This part carries a robot's tilting head. Datum: where forearm and tilt axes cross.

- Rear, 510 mm back: a tube with a 170 mm register bore; eight M10 screws on a 248 circle, in pairs 11° apart at its four corners, come forward through it. A 10 mm dowel at the upper left corner, 104 mm from the forearm axis, clocks the joint.
- Right: the tilt reducer, 188 mm case and 222 flange, seated 118 mm out with eight M8 on a 206 circle.
- Left: a 95 mm bearing, 18 wide, from 104 mm out.
- Between them the head reaches 95 mm to either side. It tilts ±125°, with stops just beyond, and sweeps 194 mm to the rear.
- Tilt motor: 130 mm square, 262 long, shaft 336 mm back and parallel to the tilt axis, face 118 mm right; 110 pilot, four M8 on a 145 circle.
- It drives gears in oil outside the right cheek, with idlers 260 and 130 mm back.
- Peak torques: 1,225 N m in roll, 1,400 in tilt.
- 300 a year; spatter and dust.

Everything here hangs at the end of the arm, so the body is A356 aluminium, sand-cast with cores and aged to T6. Both tilt-axis bores are cut last and in line.

- **Fork:** 196 mm wide. Its floor lies 256 mm back, between the head's 194 mm sweep and the motor's front edge at 271. A 10 mm wall separates the two.
- **Neck:** a hollow box round the motor. The motor goes in through the left side, where a cover closes the opening.
- **Right cheek:** its face, 140 mm out, seals the gear room and holds two 20 mm bores for the idlers' pins. The reducer sits 22 mm below that face.
- **Reducer threads:** only 20 mm of metal lies under the seat, so the M8 threads are 13 mm deep and blind, and oil can't escape. The short grip limits the tightening torque.
- **Rear:** an 8 mm spigot centres the body in the tube.
- **Stops:** a cast block on the right cheek holds two buffers for ±128°, outside the oil.

The part in build123d (millimetres):

```python
"""Wrist body."""

import math
from functools import cache
from itertools import accumulate
from typing import NamedTuple
from build123d import *

XP = (1, 0, 0)
XN = (-1, 0, 0)
YP = (0, 1, 0)
YN = (0, -1, 0)
ZP = (0, 0, 1)
SIDES = (-1, 1)  # right, left
NECK_LENGTH = 510
STOCK = 3
DRAFT = 1.2
LEAD = 1
SLIP = 0.04
DOWEL_D, DOWEL_HALF = 10, 10  # the dowels that clock the joints: spring pins, which give where two holes are not quite in line
PITCH = {4: 0.7, 5: 0.8, 6: 1, 8: 1.25, 10: 1.5, 12: 1.75, 16: 2, 20: 2.5, 24: 3}
FINE = {8: 1, 10: 1, 16: 1.5}  # of DIN 71412 nipples and DIN 906 plugs
CLAMP_TAB = 3


class Reducer(NamedTuple):
    """A bought cycloidal reducer, measured from its output face."""
    case: float
    case_span: tuple
    flange: float
    flange_span: tuple
    case_bolts: tuple  # circle, count, thread
    carrier: float
    length: float
    hollow: float
    out_bolts: tuple  # circle, count, thread, first angle
    head_seat: float
    ratio: float
    pin: float  # the angle of the dowel on that circle
    drain: tuple = ()  # radius and angle of the way by which old grease leaves through the carrier

    def screws(self, face, z=0):
        circle, count, _, start = self.out_bolts
        return [point(face, at) for at in ring((0, 0, z), ZP, circle, count, start)]

    def dowel(self, face):
        return [point(face, (*polar(self.out_bolts[0] / 2, self.pin), 0))]

    def outlet(self, face):
        return [point(face, (*polar(*self.drain), 0))]


class Motor(NamedTuple):
    """A bought servo motor, measured from its flange face."""
    square: float
    flange: float
    length: float
    pilot: float
    bolts: tuple  # circle, thread
    shaft: float
    shaft_length: float
    collar: float
    sockets: tuple  # for power and for the pulse coder: of two sizes, so that they can't be mixed up
    socket_at: float


class Gear(NamedTuple):
    module: float
    teeth: int
    width: float
    backlash: float = 0.12

    @property
    def radius(self):
        return self.module * self.teeth / 2

    @property
    def tip(self):
        return self.radius + self.module


class ORing(NamedTuple):
    bore: float
    cord: float

    @property
    def gap(self):
        """What it is squeezed to."""
        return 0.8 * self.cord

    @property
    def groove(self):
        return 1.4 * self.cord


J5_UNIT = Reducer(188, (14, 60), 222, (40, 54), (206, 8, 8), 150, 62, 26, (118, 8, 10, 22.5), 50, 57, 0)
WRIST_MOTOR = Motor(130, 14, 232, 110, (145, 8), 24, 38.5, 24, (14, 10), 180)
J5_PINION, J5_SMALL_IDLER, J5_IDLER, J5_WHEEL = (Gear(2, teeth, 15) for teeth in (24, 52, 78, 52))
WRIST_MOTOR_RING = ORing(105, 2)
MOTOR_SPIGOT = 4
PILOT_DEPTH = MOTOR_SPIGOT + WRIST_MOTOR_RING.gap


def polar(r, angle):
    return r * math.cos(math.radians(angle)), r * math.sin(math.radians(angle))


def along(at, way, by):
    return tuple(a + w * by for a, w in zip(at, way))


def on(at, way):
    """The place at a point whose z points along way."""
    z, x = Vector(way).normalized(), Vector(YP if way[0] else XP)
    return Plane(at, x_dir=x - z * x.dot(z), z_dir=z).location


def point(frame, at=(0, 0, 0)):
    return [round(v, 3) for v in (frame * Pos(at)).position]


def heading(frame, way):
    return [round(v, 6) for v in ((frame * Pos(way)).position - frame.position).normalized()]


def spread(centre, way, offsets):
    """Points on the face through centre that looks along way."""
    u, v = (axis for axis, w in zip((XP, YP, ZP), way) if not w)
    return [along(along(centre, u, a), v, b) for a, b in offsets]


def ring(centre, way, circle, count, start=0):
    return spread(centre, way, [polar(circle / 2, start + 360 * k / count) for k in range(count)])


def corners(centre, way, a, b):
    return spread(centre, way, [(i * a, j * b) for i in SIDES for j in SIDES])


def both(half):
    """A closed outline from its half on one side of the first axis."""
    return [*half, *((u, -v, *r) for u, v, *r in reversed(half) if v)]


def oblong(u0, u1, v0, v1, r):
    return [(u0, v0, r), (u1, v0, r), (u1, v1, r), (u0, v1, r)]


class Seat(NamedTuple):
    """A bore or round spot face. at: the middle of its floor; cored: what is open before; boss: what stays standing."""
    at: tuple
    way: tuple
    d: float
    depth: float
    cored: float = 0
    boss: float = 0
    lead: float = 0


class Land(NamedTuple):
    """A flat that is faced off over size."""
    at: tuple
    way: tuple
    size: tuple
    depth: float = STOCK + 1
    corner: float = 0


class Holes(NamedTuple):
    """Drilled holes. at: their mouths; sink, recess: a counterbore's depth and diameter; run: how deep a port is drilled; coned: the counterbore ends in the drill's point."""
    at: list
    way: tuple
    d: float
    depth: float
    kind: str = "plain"
    through: bool = False
    sink: float = 0
    recess: float = 0
    fine: bool = False
    run: float = 0
    coned: bool = False

    @property
    def pitch(self):
        return (FINE if self.fine else PITCH)[self.d]

    @property
    def core(self):
        return self.d - self.pitch if self.fine else core_size(self.d)

    def seats(self):
        return [on(along(p, self.way, -self.sink), self.way) for p in self.at]


def tapped(at, way, thread, depth, through=False):
    return Holes(at, way, thread, depth, "tap", through)


def reamed(at, way, d, depth, through=False):
    return Holes(at, way, d, depth, "ream", through)


def dowelled(at, way, pressed=True):
    """The hole into which a dowel is pressed, or the deeper one that slips over it."""
    return reamed(at, way, DOWEL_D, DOWEL_HALF + (0 if pressed else 1))


def port(at, way, thread, depth, run=0):
    """The hole of a grease nipple or a screw plug: tapped right through, or to depth and drilled on."""
    return Holes(at, way, thread, depth, "tap", not run, fine=True, run=run)


class Clamp(NamedTuple):
    """A DIN 3016 clamp for a bundle of cables, d across. at: the mouth of its screw's hole; side: where its loop lies."""
    d: float
    thread: int
    at: tuple
    way: tuple
    side: tuple

    @property
    def place(self):
        return Plane(self.at, x_dir=self.side, z_dir=self.way).location

    @property
    def loop(self):
        return self.d / 2 + 1.6 * self.thread, 0, self.d / 2 + CLAMP_TAB

    @property
    def hole(self):
        return tapped([self.at], self.way, self.thread, 2 * self.thread)


def drill_point(d):
    return d / 2 / math.tan(math.radians(59))


def core_size(thread):
    return round(thread - PITCH[thread] + 0.001, 1) if thread != 12 else 10.2


def machine(features):
    """Cuts the features from the part that is being built."""
    for f in features:
        if isinstance(f, Seat):
            r, b = f.d / 2, f.boss / 2
            mouth = [(r, f.depth - f.lead), (r + f.lead, f.depth)] if f.lead else [(r, f.depth)]
            cutter = spun([(b, 0), (r, 0), *mouth, (b, f.depth)])
            with Locations(on(f.at, f.way)):
                add(cutter, mode=Mode.SUBTRACT)
        elif isinstance(f, Land):
            u, v = (side / 2 for side in f.size)
            extrude(on(f.at, f.way) * figure(oblong(-u, u, -v, v, f.corner)), f.depth, dir=f.way, mode=Mode.SUBTRACT)
        else:
            r, steps = f.d / 2, [(0, 0)]
            if f.sink:
                steps += [(f.recess / 2, 0), (f.recess / 2, -f.sink)]
            steps += [(r, -f.sink - (drill_point(f.recess - f.d) if f.coned else 0)), (r, -f.depth)]
            if f.kind == "tap" and not f.through:
                steps += [(f.core / 2, -f.depth), (f.core / 2, -(f.run or f.depth + 2 * f.pitch))]
            cutter = spun([*steps, (0, steps[-1][1] - (drill_point(f.core) if f.run else 0))])
            with Locations(*(on(p, f.way) for p in f.at)):
                add(cutter, mode=Mode.SUBTRACT)


def counterclockwise(points):
    return list(points) if sum(a[0] * b[1] - a[1] * b[0] for a, b in zip(points, [*points[1:], points[0]])) > 0 else list(points)[::-1]


def figure(points):
    """A face through corners (u, v) or (u, v, radius)."""
    points = counterclockwise(points)
    spots, arcs = [Vector(p[0], p[1]) for p in points], []
    for k, p in enumerate(spots):
        a, b = (spots[k - 1] - p).normalized(), (spots[(k + 1) % len(spots)] - p).normalized()
        r, half = points[k][2] if len(points[k]) > 2 else 0, math.radians(a.get_angle(b)) / 2
        arcs.append((p + a * (r / math.tan(half)), p + (a + b).normalized() * (r / math.sin(half) - r), p + b * (r / math.tan(half))) if r else (p, None, p))
    edges = []
    for (first, mid, last), (following, _, _) in zip(arcs, arcs[1:] + arcs[:1]):
        if mid is not None:
            edges.append(Edge.make_three_point_arc(first, mid, last))
        if (following - last).length > 1e-6:
            edges.append(Edge.make_line(last, following))
    return Face(Wire(edges))


def inset(points, by):
    """The same outline, drawn further in."""
    points, out = counterclockwise(points), []
    for k, p in enumerate(points):
        here = Vector(p[0], p[1])
        a, b = (here - Vector(points[k - 1][:2])).normalized(), (Vector(points[(k + 1) % len(points)][:2]) - here).normalized()
        moved = here + Vector(-a.Y - b.Y, a.X + b.X) * (by / (1 + a.dot(b)))
        out.append((moved.X, moved.Y, max(p[2] - math.copysign(by, a.cross(b).Z), 3) if len(p) > 2 else 0))
    return out


def spun(profile, at=(0, 0, 0), way=ZP):
    """A body of revolution from (radius, height) corners."""
    with BuildPart() as body:
        revolve(Plane.XZ * figure(profile), Axis.Z)
    return on(at, way) * body.part


def prism(outline, z0, z1, edge=0, draft=DRAFT):
    """An outline drawn at z0 and pulled to z1, with draft and a rounded far edge."""
    with BuildPart() as body:
        extrude(figure(outline), abs(z1 - z0), taper=draft)
        if edge:
            fillet(body.faces().sort_by(Axis.Z)[-1].edges(), edge)
    return Pos(0, 0, z0) * (body.part if z1 > z0 else body.part.mirror(Plane.XY))


def web(outline, y0, y1, edge=0, draft=DRAFT):
    """The same for an outline in x and z, pulled along y."""
    return Rot(90, 0, 0) * prism(outline, -y0, -y1, edge, draft)


def post(outline, x0, x1, edge=0, draft=DRAFT):
    """The same for an outline in y and z, pulled along x."""
    return on((0, 0, 0), XP) * prism(outline, x0, x1, edge, draft)


def rod(at, way, d, length):
    return Solid.make_cylinder(d / 2, length, Plane(at, z_dir=way))


def blend(body, shape, radius, mode=Mode.ADD):
    """Adds a shape to the body that is being built, or cuts it away, and fillets the seam."""
    add(shape, mode=mode)
    fillet(body.edges(Select.NEW), radius)


def motor_holes(motor, at, way, depth, through=False):
    return tapped(ring(at, way, motor.bolts[0], 4, 45), way, motor.bolts[1], depth, through)


JOINT_PILOT = 170
SPIGOT = 8
JOINT_BOLTS = [polar(124, 45 + 90 * k + 5.5 * s) for k in range(4) for s in SIDES]
JOINT_DOWEL = [polar(104, 45)]


def tube_start_cuts(x, cored):
    return [Seat((x - SPIGOT, 0, 0), XN, JOINT_PILOT + 14, STOCK + 1, cored=cored), Seat((x, 0, 0), XN, 320, SPIGOT + STOCK + 1, boss=JOINT_PILOT - SLIP), tapped(spread((x, 0, 0), XN, JOINT_BOLTS), XN, 10, 24), dowelled(spread((x, 0, 0), XN, JOINT_DOWEL), XN)]


NECK_HALF = 124
FORK_FLOOR_X = -256
WRIST_GAP = 98
GEAR_FACE = 140
LEFT_FACE = 126
OVAL = both([(-406, -68, 26), (-236, -136, 160), (124, -157, 84), (180, 0, 290)])
OVAL_SCREWS = [(x, s * z) for x, z in ((-378, 69), (-228, 125), (-78, 135), (72, 143), (144, 70)) for s in SIDES]
OVAL_DOWELS, OVAL_DOWEL = [(-247, -120), (-247, 120)], (6, 24)
STADIUM = both([(-436, -108, 22), (-260, -108, 300), (92, -88, 84)])
STADIUM_SCREWS = [(x, s * z) for x, z in ((-412, 88), (-290, 88), (-220, 38), (-30, 72)) for s in SIDES]
J5_OUTPUT_Y = -78
J5_MOTOR_Y = -118
PINION_WAY = 72
FORK_WALL = 10
J5_TRAIN = (J5_PINION, J5_SMALL_IDLER, J5_IDLER, J5_WHEEL)
J5_CENTRES = [*accumulate((-a.radius - b.radius for a, b in zip(J5_TRAIN[::-1], J5_TRAIN[-2::-1])), initial=0)][::-1]
J5_MOTOR_AT, IDLERS_X = (J5_CENTRES[0], J5_MOTOR_Y, 0), J5_CENTRES[1:3]
WRIST_BEARING = (60, 95, 18)
IDLER_SHANK = 20
IDLER_DEPTH = 13
J5_STOP, J5_BUFFER, J5_BUFFER_AT, LUG_HALF = 128, (20, 10, 6, 10), (106.5, -86), 60
J5_BUFFERS = [Rot(0, s * J5_STOP, 0) * on((*J5_BUFFER_AT, -s * (LUG_HALF + J5_BUFFER[1])), (0, 0, s)) for s in SIDES]
J5_BLOCK = both([*((*point(J5_BUFFERS[1], (u, 0, 0))[::2], 2) for u in (-13, 13)), (-160, -26, 10)])
J5_BUFFER_HOLES = [tapped([point(at, (0, 0, 0.2))], heading(at, ZP), J5_BUFFER[2], J5_BUFFER[3] + 3) for at in J5_BUFFERS]
NECK_PLATE_X, NECK_PLUG_X = -432, -476
J5_SEAT_Y = J5_OUTPUT_Y - J5_UNIT.flange_span[0]
NECK_PLATE_HOLES = tapped(spread((NECK_PLATE_X, -NECK_HALF, 0), YN, [(0, -36), (0, 36)]), YN, 6, 12)
COUPLER_AT = (-233, LEFT_FACE, 0)
COUPLER_SCREWS = [(-13, 0), (13, 0)]
NECK_PLUG = Holes([(NECK_PLUG_X, -NECK_HALF, 0)], YN, 10, 12, "tap", fine=True)  # its plug closes a blind hole
J5_MOTOR_HOLES = motor_holes(WRIST_MOTOR, J5_MOTOR_AT, YP, 14)
WRIST_BEARING_SEAT = Seat((0, WRIST_GAP - 1, 0), YP, WRIST_BEARING[1], LEFT_FACE - WRIST_GAP + 1, cored=WRIST_BEARING[1] - 2 * STOCK, lead=LEAD)
WRIST_CLAMP = Clamp(16, 6, (-160, LEFT_FACE, -18), YP, ZP)
WRIST_TOOLING = Holes(spread((0, -GEAR_FACE, 0), YN, OVAL_SCREWS[2:8]), YN, core_size(6), GEAR_FACE - WRIST_GAP, through=True)  # drilled on, for the screws that hold it on the mill
FLOOR_TOOLING = port(corners((FORK_FLOOR_X, 0, 0), XP, 40, 30), XP, 8, FORK_WALL)  # for such screws too, and then plugged
PRONG_TOOLING = port(ring((0, LEFT_FACE, 0), YP, 136, 4, 45), YP, 8, 10, LEFT_FACE - WRIST_GAP + 1)  # likewise
WRIST_CUTS = [
    *tube_start_cuts(-NECK_LENGTH, 130),
    Land((-115, -GEAR_FACE, 0), YN, (600, 330)),
    Seat((0, J5_SEAT_Y, 0), YN, J5_UNIT.flange + 4, GEAR_FACE + J5_SEAT_Y, cored=J5_UNIT.case - 2 * STOCK),
    Seat((0, 1 - WRIST_GAP, 0), YN, J5_UNIT.case, -J5_SEAT_Y - WRIST_GAP + 1, cored=J5_UNIT.case - 2 * STOCK, lead=LEAD),
    *(Seat((x, IDLER_DEPTH - GEAR_FACE, 0), YN, IDLER_SHANK, IDLER_DEPTH, lead=0.5) for x in IDLERS_X),
    tapped([(x, IDLER_DEPTH - GEAR_FACE, 0) for x in IDLERS_X], YN, 6, 15),
    reamed(spread((0, -GEAR_FACE, 0), YN, OVAL_DOWELS), YN, OVAL_DOWEL[0], OVAL_DOWEL[1] / 2),
    tapped(ring((0, J5_SEAT_Y, 0), YN, *J5_UNIT.case_bolts[:2]), YN, 8, 13),
    tapped(spread((0, -GEAR_FACE, 0), YN, OVAL_SCREWS), YN, 6, 16),
    NECK_PLATE_HOLES,
    NECK_PLUG,
    Land((-159, LEFT_FACE, 0), YP, (560, 240)),
    WRIST_BEARING_SEAT,
    Land(J5_MOTOR_AT, YP, (WRIST_MOTOR.square + 3, WRIST_MOTOR.square + 3), corner=31.5),
    Seat(along(J5_MOTOR_AT, YN, PILOT_DEPTH), YP, WRIST_MOTOR.pilot, PILOT_DEPTH, cored=PINION_WAY),
    tapped(spread((0, LEFT_FACE, 0), YP, STADIUM_SCREWS), YP, 8, 17),
    tapped(spread(COUPLER_AT, YP, COUPLER_SCREWS), YP, 6, 15),
    WRIST_CLAMP.hole,
    PRONG_TOOLING,
]


def j5_block():
    return web(J5_BLOCK, -WRIST_GAP - 4, J5_BUFFER_AT[1] + J5_BUFFER[0] / 2 + 1, draft=0)


@cache
def wrist_outer():
    h = NECK_HALF
    with BuildPart() as body:
        add(post([(-h, 3 - h, 48), (0, -h), (h, 3 - h, 48), (h, h - 3, 48), (0, h), (-h, h - 3, 48)], -NECK_LENGTH - STOCK, FORK_FLOOR_X + 10, draft=0))
        add(rod((-NECK_LENGTH - SPIGOT - STOCK, 0, 0), XP, JOINT_PILOT + 2 * STOCK, 12))
        blend(body, web(inset(OVAL, -1), -WRIST_GAP + 2, -GEAR_FACE - STOCK), 4)
        blend(body, web(inset(STADIUM, -0.6), WRIST_GAP - 2, LEFT_FACE + STOCK), 4)
        add(j5_block())
    return body.part


@cache
def wrist_room():
    """The fork's gap, the motor's chamber, and the cored seats."""
    x = J5_MOTOR_AT[0]
    with BuildPart() as body:
        add(prism(oblong(FORK_FLOOR_X, 260, -WRIST_GAP, WRIST_GAP, 22), -200, 200, draft=0))
        add(j5_block(), mode=Mode.SUBTRACT)
        add(post(oblong(-102, 100, -106, 106, 44), -NECK_LENGTH + 34, FORK_FLOOR_X - FORK_WALL, draft=0))
        add(rod((-NECK_LENGTH - 90, 0, 0), XP, 130, 130))
        add(web(oblong(x - 70, x + 68, -70, 70, 8), J5_MOTOR_Y - 1, 0, draft=0) - web(oblong(x - 71, x + 71, -71, 71, 53), J5_MOTOR_Y - 2, J5_MOTOR_Y + STOCK, draft=0))  # its corners lie lower than the cutter's pad
        add(web(both([(x - 93, -26, 5), (x - 80, -26, 5), (x - 80, -72, 14), (x + 70, -72, 14)]), 60, 180, draft=0))  # the motor comes out here, with its plugs
        add(rod((x, -190, 0), YP, PINION_WAY, 100))
        add(spun([(0, 0), (J5_UNIT.case / 2 - STOCK, 0), (J5_UNIT.case / 2 - STOCK, STOCK - J5_SEAT_Y), (J5_UNIT.flange / 2 - 1, STOCK - J5_SEAT_Y), (J5_UNIT.flange / 2 - 1, 190), (0, 190)], way=YN))
        add(rod((0, 0, 0), YP, WRIST_BEARING_SEAT.cored, 180))
        for s in SIDES:
            add(web([(-252, s * 28, 10), (-144, s * 28, 10), (-112, s * 112, 10), (-252, s * 104, 10)], -190, -WRIST_GAP - 12, 6, 0))
    return body.part


outer = wrist_outer()
room = wrist_room()
features = [*WRIST_CUTS, WRIST_TOOLING, FLOOR_TOOLING, J5_MOTOR_HOLES, *J5_BUFFER_HOLES]

with BuildPart() as piece:
    add(outer)
    if room:
        add(room, mode=Mode.SUBTRACT)
    machine(features)

result = piece.part
```
